A gripping jaw presses a curved shoe on a round workpiece, and three ribs stacked 47 mm apart carry the shoe's thrust to a flat back plate. Measured from the workpiece's axis, the shoe's outer face has a radius of 118.5 mm over 110° of arc; the back plate is 60 mm wide and lies between 129 and 135 mm. Its outer face bolts flat to a drum, so nothing may stand beyond 135 mm. Square posts of 15 mm fill the spaces between ribs at 49° either side of the middle, starting at the shoe's outer face, and are welded to the ribs on every side but the shoe's, where a bead would hold the shoe off. Each rib takes up to 390 N, spread along the shoe. The jaw works indoors, and 150 ribs are needed a year.

The rib is a flat curved beam in a welded cage, so I laser-cut it from 6 mm S235 and paint it with the cage. The inner edge follows the shoe at 118.5 mm. The outer edge runs at 138 mm, which leaves 4 mm beyond the posts' corners for a weld.

A notch 60.4 mm wide lets the back plate drop in with 0.2 mm a side and locates the ribs on it. The rib's back edge stops at 134 mm, 1 mm short of the mating face, so neither rib nor weld holds the jaw off its drum.

Beyond the plate's edge, 135 N push the tip back at 33 mm and 94 N spread it at 30 mm, or 7.3 N m in all. In the 14.4 mm left at the notch that gives 35 MPa, even without counting the plate. The tips are cut square at 220 mm overall, just past the posts.

The model, in build123d:

```python
"""Jaw rib."""

import math
from build123d import *

def cos(degrees):
    return math.cos(math.radians(degrees))


STACK_D = 220
LINER_T = 6
LINER_SQUEEZE = 0.5
SHOE_T = 3
SHOE_ARC = 110
SHOE_R = STACK_D / 2 + LINER_T - LINER_SQUEEZE
RIB_R = SHOE_R + SHOE_T
RIB_OUTER_R = 138
RIB_T = 6
RIB_SPAN = 220
JAW_BACK_X, JAW_BACK_W, JAW_BACK_T = 129, 60, 6

with BuildPart() as rib:
    with BuildSketch():
        Circle(RIB_OUTER_R)
        Circle(RIB_R, mode=Mode.SUBTRACT)
        tip = RIB_R * cos(SHOE_ARC / 2)
        with Locations((tip, 0)):
            Rectangle(JAW_BACK_X + JAW_BACK_T - 1 - tip, RIB_SPAN, align=(Align.MIN, Align.CENTER), mode=Mode.INTERSECT)
        with Locations((JAW_BACK_X, 0)):
            Rectangle(JAW_BACK_T, JAW_BACK_W + 0.4, align=(Align.MIN, Align.CENTER), mode=Mode.SUBTRACT)
    extrude(amount=RIB_T)

result = rib.part
```
